- Where it works: at the front of a belt tensioner, between the swinging arm and a fixed steel plate. It takes the arm's forward push and closes the front against dirt.
- Datum: the pivot axis and the floor of the arm's recess.
- Arm: recess of 31.3 mm radius at the floor, with two holes, 3.4 mm wide and 1.7 deep, opposite each other at 20.5 mm radius. The washer must turn with the arm.
- Plate: 61.5 mm diameter, rear face 1.5 mm above the floor.
- Pivot: 23.3 mm diameter, through the middle. It must not carry the washer.
- Push: 100 N, from a spring. Movement: up to 40°, mostly a few degrees of rocking.
- Yearly number: 100,000. Greased, -30 to 110 °C.

Sliding should happen on one face only, the smooth steel plate. So the washer is keyed to the arm and rubs at the front.

- PA6 is injection moulded with its keys in one shot: two 3 mm pegs, 1.5 mm long and slightly tapered, which enter the arm's holes.
- The disc is 1.5 mm thick and 61 mm across, so it covers nearly the whole plate and closes the front. The pressure is only 100 / 2,470 = 0.04 MPa.
- The 24 mm bore clears the pivot by about 0.35 mm all round, so radial load stays off the washer.
- Twelve radial grooves, 2 mm wide and 0.3 mm deep, hold grease in the rubbing face. They stop short of the rim and the bore, so the grease stays in.
- The gate is at the rim, off the sliding face.

CAD program (FreeCAD, mm):

```python
"""Thrust washer. Two pegs turn it with the arm; its front rubs on the plate and has grease grooves."""

import math

import FreeCAD as App
import Part
from FreeCAD import Vector

PLATE_D = 61.5
JOURNAL_D = 24
WASHER_T, PEG_D, PEG_H, PEG_R = 1.5, 3, 1.5, 20.5

ORIGIN = Vector(0, 0, 0)
Z = Vector(0, 0, 1)

washer = Part.makeCylinder(PLATE_D / 2 - 0.25, WASHER_T).cut(
    Part.makeCylinder(JOURNAL_D / 2, WASHER_T)
)

peg_tip_r = PEG_D / 2 - PEG_H * math.tan(math.radians(3))
pegs = [
    Part.makeCone(PEG_D / 2, peg_tip_r, PEG_H, Vector(x, 0, 0), Vector(0, 0, -1))
    for x in (PEG_R, -PEG_R)
]

# One groove, 13 x 2 at the front and 0.3 deep: a straight middle and two half-cone ends
floor_z = WASHER_T - 0.3
floor_r = 1 - 0.3 * math.tan(math.radians(10))
profile = Part.makePolygon([
    Vector(-floor_r, -5.5, floor_z),
    Vector(floor_r, -5.5, floor_z),
    Vector(1, -5.5, WASHER_T),
    Vector(-1, -5.5, WASHER_T),
    Vector(-floor_r, -5.5, floor_z),
])
middle = Part.Face(profile).extrude(Vector(0, 11, 0))
end = Part.makeCone(floor_r, 1, 0.3, Vector(0, 5.5, floor_z), Z, 180)
groove = middle.fuse([end, end.rotated(ORIGIN, Z, 180)]).removeSplitter()
groove = groove.translated(Vector(0, PEG_R + 1, 0))

grooves = [groove.rotated(ORIGIN, Z, 15 + 30 * i) for i in range(12)]

result = washer.fuse(pegs).cut(grooves).removeSplitter()
Part.show(result)
```
